For the "open" signal of a gripper we need a steel-sensing switch to stay off while a jaw is closed and to come on when it has moved 5 mm outward, of 6 mm in all. You design the piece that triggers it.

It is held in a dovetail in the jaw's underside. At the roof this runs 15.5 in from the jaw's outer end, is 14 wide and has 5 mm corner radii at its inner end; it is 4 deep, with 60° flanks. An M3 screw clamps from the side, 2.6 from the end and 2.4 above the underside. Position is set by an M2×6 set screw that bears on the dovetail's inner end, 2.4 up, and is turned from outside.

The M5 switch has a 5 mm face, 0.5 mm below the piece, its axis 4 mm in from the end of the closed jaw. Expect oil mist and 1,500 pieces a year.

The clamp screw needs metal near the jaw's end, just where the switch must see none. A window solves this: the piece runs past the switch as a frame, and a flag at its inner end gives the signal.

The piece is 12.5 mm long. The window spans 1.5 to 9 mm from the outer end and is 7 mm wide, so the 5 mm switch face just fits inside it when the jaw is closed. The flag begins at 9 mm, and after 5 mm of stroke its edge stands over the switch's axis.

The flag is 3.5 mm long and holds the M2 thread. A 1.6 mm hole in line with it passes through the outer bar for the key. The inner end narrows at 30° a side to a 6 mm nose, which clears the dovetail's rounded corners.

Free-cutting steel, milled from flat bar and blackened, is enough, as it carries only the clamping force.

The model, in CadQuery:

```python
"""Window cam. Its origin is the underside of its outer end, and x points outward.

Clamped, it is wedged up against the dovetail's roof, so its underside lies 0.2 above the jaw's.
"""

from math import radians, tan
import cadquery as cq

MOUTH = 0.2  # chamfer at the mouth of a hole
DOVETAIL_H = 4
DOVETAIL_ANGLE = 60
CAM_SCREW_Z = 2.4
CAM_W, CAM_BASE_W, CAM_H = 12.2, 9.4, 3.8
WINDOW_CAM_L, FLAG_L, NOSE_W, NOSE_ANGLE = 12.5, 3.5, 6, 30  # its nose clears the dovetail's corners
NOSE_L = (CAM_W - NOSE_W) / 2 / tan(radians(NOSE_ANGLE))
WINDOW_L, WINDOW_W, WINDOW_CORNER = 7.5, 7, 2
WINDOW_X = FLAG_L + WINDOW_L / 2 - WINDOW_CAM_L
CAM_LIFT = DOVETAIL_H - CAM_H
FLAG_TAP_D, FLAG_TAP_CORE = 2, 1.6


def cam_section():
    flank_h = (CAM_W - CAM_BASE_W) / 2 * tan(radians(DOVETAIL_ANGLE))
    return (
        cq.Workplane("YZ")
        .polyline([(0, 0), (CAM_BASE_W / 2, 0), (CAM_W / 2, flank_h), (CAM_W / 2, CAM_H), (0, CAM_H)])
        .mirrorY()
    )


outline = (
    cq.Workplane("XY")
    .polyline([(0, 0), (0, CAM_W / 2), (NOSE_L - WINDOW_CAM_L, CAM_W / 2), (-WINDOW_CAM_L, NOSE_W / 2), (-WINDOW_CAM_L, 0)])
    .mirrorX()
    .extrude(CAM_H)
)
window = (
    cq.Workplane("XY", origin=(WINDOW_X, 0, 0))
    .box(WINDOW_L, WINDOW_W, CAM_H, centered=(True, True, False))
    .edges("|Z")
    .fillet(WINDOW_CORNER)
)
cam = cam_section().extrude(-WINDOW_CAM_L).intersect(outline).cut(window)

# The adjusting screw sits in the flag; its core hole runs on through the outer end, for the key
flag_end = cq.Workplane("ZY", origin=(-WINDOW_CAM_L, 0, CAM_SCREW_Z - CAM_LIFT))
cam = cam.copyWorkplane(flag_end).hole(FLAG_TAP_CORE)
cam = cam.copyWorkplane(flag_end).cskHole(FLAG_TAP_D, FLAG_TAP_D + 2 * MOUTH, 90, depth=FLAG_L)

result = cam
```
